Close the back of our noodle cooker's cabinet, please. The cupboard behind it holds switchgear and a hot drain pipe, so it needs air, but fingers must stay out.

x is from the centreline, positive to the right as seen from the front; z is from the floor. The frame is flat at the back and has M4 nuts at x ±232, z 240, 515 and 790, and at x −170, 0 and 170, z 204.5. Side panels come round to x ±244.5. The cabinet ends at z 190 below, and the backsplash begins at 809. The mains cable enters at x −115, z 245 through an M25 gland. The waste outlet, 36 mm across, comes out at x 160, z 243, sloping down 2°. Kitchen splashes reach it. 200 a year.

The frame behind is flat and offers nine fixings round three sides, so a flat plate is enough. I use 1.2 mm 304, only laser-cut. It measures 488 × 618 mm, which leaves 0.5 mm to each side panel and 1 mm under the backsplash. The screw holes are 5 mm, to allow for a welded frame.

Air passes through two rows of sixteen upright slots, at heights of 330 and 500 mm, so cool air can enter low and warm air leave higher. Each slot is 4 × 50 mm. Together they open about 6,300 mm², while 4 mm is far too narrow for a finger. Splashes through them still have to be tested.

The gland's hole is 25.5 mm. The waste outlet gets 39 mm: 1.5 mm all round covers its slope and the welded pipe's tolerance, and the panel can be drawn straight off over it.

The model, in build123d:

```python
"""Rear panel."""

import math
from build123d import *

SKIN = 1.2
STRONG = 2
TUBE = 25
SEAM = 0.5
CABINET_DEPTH = 700
BOTTOM = 190
FRAME_HALF = 244.5
FACE_HALF = FRAME_HALF - SEAM
FRAME_X = FRAME_HALF - TUBE / 2
FRAME_BOTTOM = BOTTOM + STRONG
FRAME_BACK = CABINET_DEPTH - SKIN
LOW_RAIL_Z = FRAME_BOTTOM + TUBE / 2
REAR_RAIL_SCREWS = (-170, 0, 170)
REAR_PANEL_SCREWS = (240, 515, 790)
REAR_PANEL_TOP = 808
DRAIN_X = 160
DRAIN_Y = 165
WASTE_Z = 262
WASTE_FALL = 2
DIN_ZS = (445, 300)
GAP_Z = sum(DIN_ZS) / 2
GLAND_X = -115
GLAND_ZS = (GAP_Z, 245)
GLAND_D = 25
AXES = {"x": (1, 0, 0), "y": (0, 1, 0), "z": (0, 0, 1)}
SIDES = (-1, 1)


def across(axis, at):
    return {"x": Plane.YZ.offset(at), "y": Plane.XZ.offset(-at), "z": Plane.XY.offset(at)}[axis]


def pad(axis, start, end, size, places=((0, 0),), radius=0, mode=Mode.ADD):
    """Extrudes a circle of diameter size, or a rectangle (width, height) with corners of radius, at each place."""
    with BuildSketch(across(axis, start)) as sketch, Locations(*places):
        if not isinstance(size, tuple):
            Circle(size / 2)
        elif radius == min(size) / 2:
            SlotOverall(max(size), min(size), rotation=90 * (size[1] > size[0]))
        elif radius:
            RectangleRounded(*size, radius)
        else:
            Rectangle(*size)
    extrude(sketch.sketch, end - start, dir=AXES[axis], mode=mode)


def cut(axis, start, end, size, places=((0, 0),), radius=0):
    pad(axis, start, end, size, places, radius, Mode.SUBTRACT)


def tan(degrees):
    return math.tan(math.radians(degrees))


def row(first, last, pitch):
    """As many places at this pitch as fit between first and last, centred."""
    count = int((last - first) / pitch)
    return [(first + last) / 2 + (k - count / 2) * pitch for k in range(count + 1)]


REAR_SCREWS = [(side * FRAME_X, z) for side in SIDES for z in REAR_PANEL_SCREWS] + [(x, LOW_RAIL_Z) for x in REAR_RAIL_SCREWS]
SOCKET_D = 36


def waste_z(y):
    return WASTE_Z - (y - DRAIN_Y) * tan(WASTE_FALL)


with BuildPart() as part:
    pad("y", FRAME_BACK, CABINET_DEPTH, (2 * FACE_HALF, REAR_PANEL_TOP - BOTTOM), [(0, (REAR_PANEL_TOP + BOTTOM) / 2)], 2)
    cut("y", FRAME_BACK, CABINET_DEPTH, 5, REAR_SCREWS)
    cut("y", FRAME_BACK, CABINET_DEPTH, GLAND_D + 0.5, [(GLAND_X, GLAND_ZS[1])])
    cut("y", FRAME_BACK, CABINET_DEPTH, SOCKET_D + 3, [(DRAIN_X, waste_z(FRAME_BACK))])
    cut("y", FRAME_BACK, CABINET_DEPTH, (4, 50), [(x, z) for z in (330, 500) for x in row(-150, 150, 20)], 2)

result = part.part
```
